Three jobs meet at the front of a gearhead: clamping the output bearings, holding a 25 x 35 x 5 shaft seal, and centring the unit in a machine's 54 mm bore by a pilot 2 mm long. Behind the mounting face, which is the datum, the gear housing has a 54.2 mm recess 3 mm deep with four M2.5 threads on a 47 mm circle, then a 41.98 mm bore down to the bearing's outer ring at 7.5 mm, with a 0.5 mm shim on it. The shaft's 29 mm collar reaches to 5.5 mm behind the face. A 400 N pull on the shaft arrives here; grease must stay in and oil mist out. The maker needs 1,500 a year.

One turned ring does all three jobs, and its spigot, pilot and seal seat are cut in one chucking so that they share an axis. It is 6061 aluminium, 9 mm long.

The 41.96 mm spigot reaches the shim, which is picked so that the bearing rings are clamped before the flange seats. An O-ring groove round the spigot seals the housing, and 2.35 mm of wall remains between it and the seal's bore. The seal goes in from the rear against a lip of 31 mm bore, 1.5 mm thick.

The flange is 5 mm thick: 3 mm sunk in the housing and 2 mm standing out as the 53.98 mm pilot. Four M2.5 screws share a 400 N pull at 100 N each. Their heads must lie below the face, so the counterbores are 5.3 mm wide and 2.7 mm deep. That leaves only 0.8 mm of pilot wall outside them.

CAD program (CadQuery, mm):

```python
"""Bearing retainer. z = 0 is the spigot's rear end and z points out toward the machine; the gearhead's mounting face lies at z = 7."""

import math
import cadquery as cq

COVER_L = 38.5
BAND_L = 4.5
MOTOR_L = 80
GEAR_L = 64.5
PILOT_D, PILOT_L = 54, 2  # h7, centres the gearhead in its machine
NECK_D = 25
X_BAND = COVER_L
X_MOTOR = X_BAND + BAND_L
X_JOINT = X_MOTOR + MOTOR_L
X_MOUNT = X_JOINT + GEAR_L
THREADS = {2.5: (0.45, 2.9, 4.5, 2), 3: (0.5, 3.4, 5.5, 2.5), 4: (0.7, 4.5, 7, 3), 5: (0.8, 5.5, 8.5, 4)}
PLAY = 0.02  # pilots and slip fits, off the shaft
LEAD_IN = 0.4
SPLINE_W = 6
SET_L = 28.5
CAM_HUB_L = 4
SPLINE_DEPTH = 12.5  # its seat, from the joint
X_SPLINE = X_JOINT + SPLINE_DEPTH
X_CAM = X_SPLINE - SPLINE_W - CAM_HUB_L
X_CUP = X_CAM + SET_L
OUTPUT_BEARING = (NECK_D, 42, 9)
OUTPUT_SEAT_D = OUTPUT_BEARING[1] - 0.02  # N6: the rings go into the warmed housing
OUTPUT_SEAL = (NECK_D, 35, 5)
NUT_T = 7
X_INNER_BEARING = X_CUP + 1 + NUT_T
X_OUTER_BEARING = X_INNER_BEARING + OUTPUT_BEARING[2]
X_COLLAR = X_OUTER_BEARING + OUTPUT_BEARING[2]
SHIM_T = 0.5
X_RETAINER = X_COLLAR + SHIM_T
RETAINER_L = X_MOUNT + PILOT_L - X_RETAINER
RETAINER_T, RETAINER_LIP_D, RETAINER_LIP_T = 5, 31, 1.5
RETAINER_PCD, RETAINER_SINK_D, RETAINER_SINK_H = 47, 5.3, 2.7  # a head has 0.4 of room all round, and the pilot keeps 0.8 of wall
RING_GROOVE_W = 2
RING_GROOVE_H = 1.15
RETAINER_RING_AT = 2


def stepped(start, steps, bore=False, edge=LEAD_IN):
    """The (radius, z) outline of a shaft or bore from (diameter, end) steps, with a chamfer on each open corner."""
    points, sign = [], -1 if bore else 1
    for k, (d, end) in enumerate(steps):
        r, z = d / 2, steps[k - 1][1] if k else start
        before, after = (sign * (r - steps[n][0] / 2) if 0 <= n < len(steps) else math.inf for n in (k - 1, k + 1))
        first, last = min(edge, before), min(edge, after)
        points += [(r - sign * first, z), (r, z + first)] if first > 0 else [(r, z)]
        points += [(r, end - last), (r - sign * last, end)] if last > 0 else [(r, end)]
    return [p for k, p in enumerate(points) if not k or math.dist(p, points[k - 1]) > 1e-6]


RETAINER_OUTSIDE = stepped(0, [(OUTPUT_SEAT_D - PLAY, RETAINER_L - RETAINER_T), (PILOT_D - PLAY, RETAINER_L)], edge=0.3)
RETAINER_BORE = stepped(0, [(OUTPUT_SEAL[1], RETAINER_L - RETAINER_LIP_T), (RETAINER_LIP_D, RETAINER_L)], bore=True)

retainer = (
    cq.Workplane("XZ")
    .polyline(RETAINER_OUTSIDE + RETAINER_BORE[::-1])
    .close()
    .revolve(360, (0, 0, 0), (0, 1, 0))
)

# O-ring groove
ring_groove = (
    cq.Workplane("XY", origin=(0, 0, RETAINER_RING_AT))
    .circle(OUTPUT_BEARING[1] / 2)
    .circle(OUTPUT_BEARING[1] / 2 - RING_GROOVE_H)
    .extrude(RING_GROOVE_W / 2, both=True)
)

result = (
    retainer.cut(ring_groove)
    .copyWorkplane(cq.Workplane("XY", origin=(0, 0, RETAINER_L)))
    .polarArray(RETAINER_PCD / 2, 45, 360, 4)
    .cboreHole(THREADS[2.5][1], RETAINER_SINK_D, RETAINER_SINK_H)
)
```
